Each end of a crawler's anodised aluminium axle tube needs an insert that holds the idler's stainless stub axle. Count from the tube's end, inward. The tube is 20 mm outside and reamed to 16.2 mm for a depth of 70 mm. At 60 mm it has an 8 mm cross hole, through which an M5 stainless screw pulls the axle forward; the insert is that screw's nut.

The stub axle has a knurled plug, 11.02 mm thick and 28 mm long, under a 15 mm flange. Its idler runs 17 mm outside the tube and pulls with up to 210 N. A loose spacer of 24 mm on the tube must be stopped at the tube's end. No stainless steel may touch the aluminium, as it all lives in sea water. Ten a year.

The insert must insulate, hold a thread and grip an axle. Acetal does all three and hardly swells in water. I turn and ream it from bar.

A flange 24 mm wide and 4 mm thick stops the spacer and keeps the stub axle off the tube. The inner part is solid and slides in at 16.1 mm. Only the outer 24 mm, round the axle's plug, are pressed, at 16.28 mm. Pressing the whole 68 mm would take far more force. The press also closes the 11 mm bore a little, so it grips a plug only 0.02 mm over size.

The M5 thread crosses the solid part 60 mm in. It is 16 mm long, and 210 N loads it with under 2 MPa. A 2 mm hole in the flange's edge lies in line with the thread, to turn the liner the right way before pressing.

The model, in FreeCAD:

```python
"""Axle liner. Acetal. It holds the stub axle and is the tension screw's nut, and so keeps both off the aluminium.

Its solid end slides into the tube, and only its hollow end is pressed. That closes its reamed seat, which then grips the stub axle."""

import FreeCAD as App
import Part
from FreeCAD import Vector

SLIP = 0.1
SEAT_PRESS = 0.08
TUBE_D = 20
TUBE_Y = 143
SLEEVE_D = 24
TUBE_SEAT = 16.2
LINER_L = 68
LINER_FLANGE = 4
LINER_MARK = 2
PLUG_SEAT = 11
PLUG_L = 28
LINER_LAND = PLUG_L - LINER_FLANGE  # the liner is tight in the tube only round the stub axle's plug
CARRIER_Y = 83


def turned(*profile):
    """The half section (r, z) of a round piece."""
    points = [Vector(r, 0, z) for r, z in profile]
    return Part.Face(Part.makePolygon(points + points[:1]))


def axle_liner_profile():
    """z counts outward from the tube's end, so what lies inside the tube is negative."""
    r, slip = (TUBE_SEAT + SEAT_PRESS) / 2, (TUBE_SEAT - SLIP) / 2
    return [(slip - 0.5, -LINER_L), (slip, 1.5 - LINER_L), (slip, -LINER_LAND - 1), (r, -LINER_LAND), (r, 0), (SLEEVE_D / 2, 0), (SLEEVE_D / 2, LINER_FLANGE)]


seat, floor = PLUG_SEAT / 2, LINER_FLANGE - PLUG_L - 2
section = turned((0, -LINER_L), *axle_liner_profile(), (seat + 0.5, LINER_FLANGE), (seat, LINER_FLANGE - 0.5), (seat, floor), (0, floor - 2))
liner = section.revolve(Vector(0, 0, 0), Vector(0, 0, 1), 360)
liner = liner.cut(Part.makeCylinder(5 / 2, TUBE_D, Vector(-TUBE_D / 2, 0, CARRIER_Y - TUBE_Y), Vector(1, 0, 0)))  # M5
liner = liner.cut(Part.makeCylinder(LINER_MARK / 2, 2 * LINER_MARK, Vector(-SLEEVE_D / 2, 0, LINER_FLANGE / 2), Vector(1, 0, 0)))  # in line with the thread: it clocks the liner in the press

result = liner
Part.show(result)
```
